A griddle's gas supply plugs onto its inlet by hand and must seal at any angle of turn. This part is the plug-on end of the supply tube.

z = 0 is the inlet's flat face; z points away from the griddle (mm).

- Inlet probe: 7.4 across, 13 long, with a 5 x 1.5 O-ring in a groove 5.1 across, from z = 7 to 9.
- The inlet's face is flat out to 12.4 across.
- A loose union nut surrounds the part: bore 13 up to z = 21, then an 11.2 hole through to z = 25. It pulls on a shoulder at z = 21.
- Supply tube: stainless, 8 outside, 6 inside, entering from the far end.
- Gas: propane at 2.74 kPa.
- Load: 1.04 kg of regulator and cylinder, 142 mm from the inlet's face.

150,000 a year.

The seal needs a smooth, accurate bore, so this is turned from free-cutting brass C360 bar. Brass also brazes to the steel tube.

The bore is 7.5 mm, which guides the probe with 0.05 mm a side. It squeezes the O-ring to (7.5 - 5.1) / 2 = 1.2 mm, which is 20 %. A lead-in opens to 8.4 mm over the first 1.5 mm, so the ring isn't cut. The bore runs 2 mm past the probe, so the flat faces meet first.

Outside, 12.7 mm fits the nut's bore, and the shoulder at 21 drops to an 11 mm tail. The tail ends at z = 34 and takes the tube 9 mm deep in an 8.1 mm hole, enough for a brazed joint.

The weak section is the tail at z = 25: 1.04 x 9.81 x 117 = 1,190 N·mm over 92 mm³, or 13 MPa. The nut must be on before the tube is brazed in.

The part in FreeCAD (millimetres):

```python
"""Socket."""

import FreeCAD as App
import Part
from FreeCAD import Vector

PROBE_D = 7.4
PROBE_L = 13
TAIL_D, SOCKET_L = 11, 34
SOCKET_D = 12.7
SOCKET_SHOULDER = 21
TUBE_SEAT = 25
TUBE_HOLE = 8.1
SUPPLY_D = 8
SUPPLY_WALL = 1


def turned(*points):
    """Body of revolution about z from its (radius, z) corners."""
    corners = [Vector(r, 0, z) for r, z in points]
    profile = Part.Face(Part.makePolygon(corners + corners[:1]))
    return profile.revolve(Vector(0, 0, 0), Vector(0, 0, 1), 360)


SOCKET_OUTSIDE = [(TAIL_D / 2 - 0.3, SOCKET_L), (TAIL_D / 2, SOCKET_L - 0.3), (TAIL_D / 2, SOCKET_SHOULDER), (SOCKET_D / 2, SOCKET_SHOULDER), (SOCKET_D / 2, 0)]
SOCKET_BORE = [(PROBE_D / 2 + 0.5, 0), (PROBE_D / 2 + 0.05, 1.5), (PROBE_D / 2 + 0.05, PROBE_L + 2), (SUPPLY_D / 2 - SUPPLY_WALL, PROBE_L + 2)]

result = turned(*SOCKET_OUTSIDE, *SOCKET_BORE, (SOCKET_BORE[-1][0], TUBE_SEAT), (TUBE_HOLE / 2, TUBE_SEAT), (TUBE_HOLE / 2, SOCKET_L))
Part.show(result)
```
